- The magnet of a spring-applied brake: it draws a steel armature back against its springs.
- Datum: pole face, z = 0, positive rearward; angles seen from the rear.
- Armature: 70 across, 0.12 mm in front of the poles.
- Six springs, 5 across and 14.4 long free; each must give 45 N at a length of 11.1.
- Wound bobbin: 36.2 inside, 51.6 outside, 13.8 high, with an ear 5.4 wide out to radius 33. It is potted under 1 mm of resin, which stops 0.2 mm short of the pole faces. 1030 turns, 0.42 A.
- Leads leave sideways at 98 degrees, z = 12.
- Three spacers, 5 across, on a 62 circle at 0 degrees and every 120, held by M3 screws that reach 4.8 in.
- Mounting plate at z = 19: register 68.15, M3 screws on a 57 circle at 30 degrees and every 120, reaching 6 in.
- A 17 mm shaft passes through, with a 21 mm ring at the rear.
- Torque 5.6 N m. 10,000 a year.

The body has to carry flux round the coil, so it is pressed from soft-magnetic iron powder. The press forms the ring groove and the lead slot in one stroke; holes are drilled afterwards, and the pole faces are ground because the gap is only 0.12 mm.

The groove runs from 36 to 52 mm and is 15 mm deep: the bobbin's 13.8 mm, 1 mm of resin and the 0.2 mm that keeps the resin clear of the armature. Behind it 4 mm of iron closes the path. A 6 mm slot through the outer pole lets the leads slide in with the bobbin.

The springs sit in the outer pole, so they need no length of their own. Their pockets are 5.3 mm wide and 11 mm deep, on a 60 mm circle, with 1.35 mm of iron on either side. Springs, spacers and mounting screws share the same ring, each at its own angles.

The 23 mm bore clears the turning ring by 1 mm.

The part in OpenSCAD (millimetres):

```openscad
// Brake body.

$fn = 96;

TAP_DRILL = [[2.5, 2.05], [3, 2.5], [4, 3.3], [5, 4.2]];
BRAKE_D = 68;
BRAKE_BORE = 23;
BRAKE_L = 19;
COIL_ID = 36;
COIL_OD = 52;
COIL_DEEP = 15;
LEAD_SLOT_W = 6;
LEAD_SLOT_TURN = 8;
SPACER_PCD = 62;
BRAKE_PCD = 57;
BRAKE_MOUNT_ANGLE = 30;
BRAKE_THREAD = 7.5;
BRAKE_DRILL = 9.5;
SPRINGS = 6;
SPRING_PCD = 60;
SPRING_ANGLE = 15;
POCKET_D = 5.3;
POCKET_DEEP = 11;

ROUND_FN = 192;
eps = 0.01;

module circle_of(d, count, start = 0) {
    for (i = [0 : count - 1]) {
        angle = start + 360 * i / count;
        translate([d / 2 * cos(angle), d / 2 * sin(angle), 0]) children();
    }
}

// A blind tapped hole from z = 0 down, with the drill's point.
module tapped(size, thread, drill) {
    core = lookup(size, TAP_DRILL) / 2;
    rotate_extrude()
        polygon([[0, eps], [size / 2, eps], [size / 2, -thread], [core, -thread], [core, -drill], [0, -drill - 0.6 * core]]);
}

// The coil's groove in plan, with the slot for its leads.
module coil_groove() {
    difference() {
        union() {
            rotate(LEAD_SLOT_TURN)
                translate([-LEAD_SLOT_W / 2, 0]) square([LEAD_SLOT_W, BRAKE_D]);
            circle(d = COIL_OD, $fn = ROUND_FN);
        }
        circle(d = COIL_ID, $fn = ROUND_FN);
    }
}

// As pressed, with the pole faces on z = 0.
module brake_body_blank() {
    difference() {
        rotate_extrude($fn = ROUND_FN)
            polygon([[BRAKE_BORE / 2, 0], [BRAKE_D / 2, 0], [BRAKE_D / 2, BRAKE_L - 0.5], [BRAKE_D / 2 - 0.2, BRAKE_L - 0.5], [BRAKE_D / 2 - 0.9, BRAKE_L],
                     [BRAKE_BORE / 2, BRAKE_L]]);
        translate([0, 0, -eps]) linear_extrude(COIL_DEEP + eps) coil_groove();
    }
}

difference() {
    brake_body_blank();
    circle_of(SPRING_PCD, SPRINGS, SPRING_ANGLE)
        translate([0, 0, -eps]) cylinder(d = POCKET_D, h = POCKET_DEEP + eps);
    circle_of(SPACER_PCD, 3)
        rotate([0, 180, 0]) tapped(3, BRAKE_THREAD, BRAKE_DRILL);
    translate([0, 0, BRAKE_L])
        circle_of(BRAKE_PCD, 3, BRAKE_MOUNT_ANGLE)
            tapped(3, BRAKE_THREAD, BRAKE_DRILL);
}
```
